Four upright ultraviolet lamps need an upper plate that holds their ends and ties four posts together. Its underside meets the posts' shoes, 32 mm across, 110 mm from the axis at 10° and every quarter turn, and a 10 mm rod through each draws the plate down with 800 N. Lamp holders hang 105 mm out, at 55° and every quarter turn; their bodies are 26 mm across and 12 mm deep, with screws 24 mm to either side along the circle. A round wooden cap, 348 mm across and 18 mm thick, covers the plate. It is hollowed for wiring between 72 and 136 mm from the axis. Someone may push the top with 40 N. Ten a year.

The plate has to spread the rods' 800 N and keep the posts square, so each shoe is let 3 mm into its underside. Each shoe then presses on the wood with about 1.2 MPa. Plywood 12 mm thick leaves 9 mm above the recess and is as deep as the holder bodies, which therefore don't stand up into the wiring.

The cap is held by four countersunk screws from below, 152 mm out: there its rim is solid, outside the wiring hollow, and none of these screws shows on top. They stand at the lamps' angles, clear of the posts. At 340 mm the disc stays 4 mm inside the cap's edge all round. Recesses, pilots and countersinks all belong to the underside, so the router cuts the whole plate with that side up, in one setup.

The part in FreeCAD (millimetres):

```python
"""Top disc."""

import math
import FreeCAD as App
import Part
from FreeCAD import Vector

SIDES = (-1, 1)  # left, right
QUARTERS = (0, 90, 180, 270)


def polar(r, angle):
    return (r * math.cos(math.radians(angle)), r * math.sin(math.radians(angle)))


def spun(spots, angle):
    return [polar(math.hypot(x, y), math.degrees(math.atan2(y, x)) + angle) for x, y in spots]


CLEAR = {3: 3.4, 3.5: 4, 4: 4.5, 5: 5.5, 6: 6.6, 8: 9, 10: 10.5}
PILOT = {2.9: 2, 3: 2, 3.5: 2.5, 4: 2.8}
SMALL_PILOT_DEPTH = 8
WOOD_FIT = 0.2
DISC_D = 340
DISC_T = 12
CAGE_TURN = 10
POST_CIRCLE_R = 110
LAMP_CIRCLE_R = 105
POST_ANGLES, LAMP_ANGLES = [CAGE_TURN + a for a in QUARTERS], [CAGE_TURN + 45 + a for a in QUARTERS]
POSTS, LAMPS = [polar(POST_CIRCLE_R, a) for a in POST_ANGLES], [polar(LAMP_CIRCLE_R, a) for a in LAMP_ANGLES]
SHOE_D = 32
SHOE_T = 3
HOLDER_EAR_Y = 24
HOLDER_HOLE_D = 26.5
HOLDER_SCREWS = [spot for a in LAMP_ANGLES for spot in spun([(LAMP_CIRCLE_R, s * HOLDER_EAR_Y) for s in SIDES], a)]
CAP_SCREWS = [polar(152, a) for a in LAMP_ANGLES]


def holes(d, at, depth=None):
    """Holes drilled into the underside, right through if no depth is given."""
    z0, height = (-1, DISC_T + 2) if depth is None else (0, depth)
    return [Part.makeCylinder(d / 2, height, Vector(x, y, z0)) for x, y in at]


def countersunk(screw, at):
    """Clearance holes for countersunk wood screws."""
    # 90 degree countersink: as deep as its radius
    sinks = [Part.makeCone(screw, 0, screw, Vector(x, y, 0)) for x, y in at]
    return [hole.fuse(sink) for hole, sink in zip(holes(CLEAR[screw], at), sinks)]


def cage_holes():
    """Shoe recesses and holder screw pilots in the underside, and holes right through for the rods and holder bodies."""
    return (
        holes(SHOE_D + WOOD_FIT, POSTS, SHOE_T)
        + holes(CLEAR[10], POSTS)
        + holes(HOLDER_HOLE_D, LAMPS)
        + holes(PILOT[2.9], HOLDER_SCREWS, SMALL_PILOT_DEPTH)
    )


disc = Part.makeCylinder(DISC_D / 2, DISC_T)
for tool in cage_holes() + countersunk(3, CAP_SCREWS):
    disc = disc.cut(tool)

result = disc.removeSplitter()
Part.show(result)
```
